A small ball valve on our plasma cleaner's door selects gas, shut or vent; you design its body. Datum is the ball's centre: x along the side ports, z along the stem, away from the door.

- Ball: 10 mm, between seats 11 across that lie from 3 to 7.5 each way.
- Side fittings: M14×1, shoulders at x ±15; their O-rings need recesses 15 across, 2 deep.
- Door nipple: male 1/8 NPT, entering 7 from z -17.5.
- Stem: 4.95, with a 6.8 collar resting at z 7. Above it follow a 7×1 washer, an O-ring 5×1.5 from z 9 to 11, and an M10×0.75 gland with its shoulder at z 19.
- Lever stops: 2.5 mm pins at x ±12, y 3.75, from z 11 up.

A 50 N tug on the gas line bends the door port with 50×85.5 = 4,275 N mm. Inside is vacuum, air, argon, nitrogen or oxygen. 300 a year.

Everything meets at the ball, so the body is one block of brass C360, milled and bored from four sides. Brass cuts clean seal bores and threads, suits these gases bare, and is degreased for the oxygen.

The block is 30 long, as the fittings' shoulders ask, and 19 wide, which leaves 2 mm of wall round their 15 mm recesses. One 11 mm bore runs straight through, so both seats line up on the ball.

A round boss of 17 carries the pipe port down to -17.5. The port is drilled 10.5 deep and ends 1.5 short of the seat bore; a 4 mm passage joins them. Round the 10.3 thread the boss has 417 mm³ of section modulus, so the tug gives 4,275 / 417 = 10 MPa.

The stem's O-ring runs in a reamed 7.3 bore, which squeezes its cord from 1.5 to 1.175, or 22%. A cone leads it in. The stop pins press by 0.02 into holes 8 deep, so the body takes the hand's force.

The part in OpenSCAD (millimetres):

```openscad
// Valve body.

$fn = 96;
eps = 0.01;

NPT_D = 10.3;
NPT_DRILL = 9;
NPT_TAPPED = 8.5;
NPT_DRILLED = 10.5;
REAM_STOCK = 0.2;  // by which the drill is smaller than the reamer
REAM_RUN_OUT = 1;  // by which the drill goes deeper
BUSH_D = 10;
BUSH_DRILL = 9.2;
VALVE_L = 30;
VALVE_W = 19;
VALVE_BELOW = 17.5;
VALVE_BOSS_D = 17;
VALVE_EDGE = 1;
VALVE_THROAT = 4;
SEAT_D = 11;
SEAT_TO = 7.5;
FINE_PITCH = 1;  // of the side fittings' threads
END_THREAD = 14;
END_L = VALVE_L / 2 - SEAT_TO;
END_NECK_L = 2;
END_SEAL_SEAT = 15;
END_TAPPED = END_L + 0.5;
END_DRILLED = END_L + 2;
STEM_D = 5;
COLLAR_Z = 7;
STEM_COLLAR_T = 1;
BOX_D = 7.3;
STEM_GROOVE_W = 2;
// the stem's O-ring drops freely through the gland's thread, and a cone leads it into its bore
BOX_MOUTH = 8.4;
BOX_CONE = 60;
BOX_DRILLED = 7;
BOX_TAPPED = 5.8;
THRUST_T = 1;
GLAND_L = 8;
BOX_DEPTH = THRUST_T + STEM_GROOVE_W + GLAND_L;
THRUST_Z = COLLAR_Z + STEM_COLLAR_T;
VALVE_ABOVE = THRUST_Z + BOX_DEPTH;
STOP_PIN_D = 2.5;
STOP_PIN_U = 12;
STOP_PIN_Z = 11;
STOP_PIN_PRESS = 0.02;
STOP_FINGER_W = 5;
STOP_PINS = [for (u = [-STOP_PIN_U, STOP_PIN_U]) [u, (STOP_FINGER_W + STOP_PIN_D) / 2]];

// A hole up from the origin, open below.
module drill(d, depth) {
    translate([0, 0, -eps]) cylinder(d = d, h = depth + eps);
}

// Blind reamed hole, with the run-out that its drill leaves.
module ream(d, depth) {
    drill(d, depth);
    drill(round((d - REAM_STOCK) * 10) / 10, depth + REAM_RUN_OUT);
}

// Takes a male 1/8 NPT with PTFE tape.
module pipe_port() {
    drill(NPT_D, NPT_TAPPED);
    drill(NPT_DRILL, NPT_DRILLED);
}

// The reamed bore for thrust washer and O-ring, its lead-in, and above them the wider thread for the gland.
module stuffing_box(floor_z, top) {
    slope = tan(BOX_CONE / 2);
    translate([0, 0, top]) mirror([0, 0, 1]) {
        ream(BOX_D, top - floor_z - REAM_RUN_OUT);
        drill(BUSH_DRILL, BOX_DRILLED);
        drill(BUSH_D, BOX_TAPPED);
        translate([0, 0, BOX_DRILLED - eps])
            cylinder(r1 = BOX_MOUTH / 2 + eps * slope, r2 = BOX_D / 2,
                     h = (BOX_MOUTH - BOX_D) / 2 / slope + eps);
    }
}

// A length of bar along x, chamfered round both ends.
module valve_block(length, top) {
    height = top + VALVE_W / 2;
    translate([0, 0, (top - VALVE_W / 2) / 2]) hull() {
        cube([length - 2 * VALVE_EDGE, VALVE_W, height], center = true);
        cube([length, VALVE_W - 2 * VALVE_EDGE, height - 2 * VALVE_EDGE], center = true);
    }
}

half = VALVE_L / 2;

difference() {
    union() {
        valve_block(VALVE_L, VALVE_ABOVE);
        translate([0, 0, -VALVE_BELOW]) cylinder(d = VALVE_BOSS_D, h = VALVE_BELOW);
    }
    translate([-half, 0, 0]) rotate([0, 90, 0]) drill(SEAT_D, VALVE_L);
    for (turn = [0, 180])
        rotate([0, 0, turn]) translate([-half, 0, 0]) rotate([0, 90, 0]) {
            drill(END_SEAL_SEAT, END_NECK_L);
            drill(END_THREAD, END_TAPPED);
            drill(END_THREAD - FINE_PITCH, END_DRILLED);
        }
    translate([0, 0, -VALVE_BELOW]) pipe_port();
    mirror([0, 0, 1]) drill(VALVE_THROAT, VALVE_BELOW);
    drill(STEM_D, VALVE_ABOVE);
    stuffing_box(COLLAR_Z, VALVE_ABOVE);
    for (p = STOP_PINS)
        translate([p[0], p[1], VALVE_ABOVE]) mirror([0, 0, 1])
            ream(STOP_PIN_D - STOP_PIN_PRESS, VALVE_ABOVE - STOP_PIN_Z);
}
```
